- This piece spaces two level steel plates in a robot's pedestal and passes the robot's loads between them.
- All positions are from the pedestal's vertical axis and the lower plate's top face.
- Lower plate: 670 mm across, 408 mm bore, 25 mm thick. It lies on a drum of 610 x 10 mm, whose wall is between 295 and 305 mm from the axis.
- Upper plate: 670 mm across, 120 mm bore, underside at 43 mm.
- A welded box stands on the upper plate. Its two front corners are 239 mm from the axis and its two rear corners 275 mm.
- Tilting moment 4.2 kN m from any direction; weight about 4.5 kN.
- At 1.9 m from the axis, bending here may cost 0.01 mm.
- Indoors, dry. Yearly need: 60.

The load enters at the four corners of the box above, so the wall should stand close under them. Pipe of 508 x 20 mm has its wall between 234 and 254 mm from the axis. The front corners land on it and the rear ones lie 21 mm outside. A pipe near the plates' rim would leave the upper plate to carry the corners in bending. This one has its own cost: the lower plate must carry the load in bending over the 56 mm from the middle of the pipe's wall to that of the drum's.

A 43 mm length is sawn from S235 pipe and welded between the plates. The ends stay square and there is nothing else to machine. Stress is 4.2 × 10⁶ / (π × 244² × 20) = 1.1 MPa, and the pipe's own tilt costs about 0.002 mm at 1.9 m.

The lower plate costs more. The drum bears on it with up to 4.2 × 10⁶ / (π × 300²) = 14.9 N/mm. Taken as a strip clamped at the pipe, with a stiffness of 3.0 × 10⁸ N mm, the plate gives 14.9 × 56³ / (3 × 3.0 × 10⁸) = 0.0029 mm at the drum. That is 0.0029 × 1900 / 300 = 0.018 mm at 1.9 m, and more where the pipe yields to the plate's slope. With the pipe's own 0.002 mm, bending here costs at least 0.020 mm, twice the 0.01 mm allowed. As drawn, the need is missed.

The pipe can stay, but the lower plate must be propped under it: by twelve upright ribs of 15 mm plate inside the drum, from 234 to 295 mm from the axis and as high as the drum, 244 mm, welded to the lower plate, the drum and the drum's foot plate. A rib then takes up to 2 × 4.2 × 10⁶ / (12 × 244) = 2870 N and gives 1.2 × 2870 × 56 / (80 000 × 15 × 244) = 0.0007 mm in shear; its bending is far less. That is 0.0007 × 1900 / 300 = 0.004 mm at 1.9 m, and 0.006 mm with the pipe's share.

The price is weld access. From outside, the seams lie 81 mm deep in a slot 43 mm high. From inside they can be reached through the 408 mm bore, past a 30 mm ledge.

The part in CadQuery (millimetres):

```python
"""Pedestal collar."""

import cadquery as cq

COLLAR_WALL = 20
COLLAR = 508
COLLAR_HEIGHT = 43


def make_ring(bore, outside, width):
    ring = cq.Workplane("XY").circle(outside / 2)
    if bore:
        ring = ring.circle(bore / 2)
    return ring.extrude(width)


result = make_ring(COLLAR - 2 * COLLAR_WALL, COLLAR, COLLAR_HEIGHT)
```
